We need a one-way valve for the drains of a pool robot's tray, 100,000 a year. Suction inside the tray must shut it while the pump runs. Out of the pool, about 40 mm of standing water must open it.

Datum is the flat seat on the underside of the tray, at the drain's centre. The drain is a ring of openings out to 44 mm diameter, with about 1,200 mm² between its spokes. A 10 mm hub in the middle is 3 mm thick and has a 4 mm through hole. The seat lies in a recess 50 mm across and 1.2 mm deep; nothing may hang below it while the pump runs, since the robot crosses folds in the liner. Above the hub there is free room. The water is chlorinated. Fitting is by hand from below.

Water 40 mm deep presses with 0.4 kPa, which over 1,200 mm² is only about 0.5 N. The valve therefore has to be a soft, thin umbrella, and silicone stays supple in pool water.

The disc is 48 mm across and overlaps the openings by 2 mm all round. It thins from 1.2 mm at the hub to 0.7 mm at the lip, so the edge lifts first and the whole disc stays within the recess.

A 4 mm stem fills the hub's hole. Above the 3 mm hub a barb stands out 0.8 mm all round. A thin tail runs on to 23 mm above the seat; the fitter pulls on it to draw the barb through. When the barb meets the hole, about 15 mm of tail stands above the hub to grip. A tail that ended 11 mm above the seat would leave only about 3 mm, too little for finger and thumb.

It is compression moulded and parted at the lip's edge, which keeps flash off the sealing face. The barb strips out of the mould.

CAD program (CadQuery, mm):

```python
"""Drain valve. Its sealing face lies on z = 0; the barb is pulled up through the drain's hub by the tail."""

import cadquery as cq

WALL = 3  # thickness of the drain's hub
DRAIN_HUB_D = 10
VALVE_D, VALVE_T, VALVE_LIP, VALVE_STEM_D, VALVE_BARB, VALVE_TAIL = 48, 1.2, 0.7, 4, 0.8, 20  # the tail leaves 15 to grip when the barb meets the hole

r, stem = VALVE_D / 2, VALVE_STEM_D / 2
valve = (
    cq.Workplane("XZ")
    .polyline([
        (0, -VALVE_T), (DRAIN_HUB_D / 2, -VALVE_T), (r, -VALVE_LIP), (r, 0), (stem, 0), (stem, WALL),
        (stem + VALVE_BARB, WALL), (stem + VALVE_BARB, WALL + 0.5),
        (stem - 0.7, WALL + 3), (stem - 0.9, WALL + VALVE_TAIL), (0, WALL + VALVE_TAIL),
    ])
    .close()
    .revolve(360, (0, 0), (0, 1))
)

result = valve
```
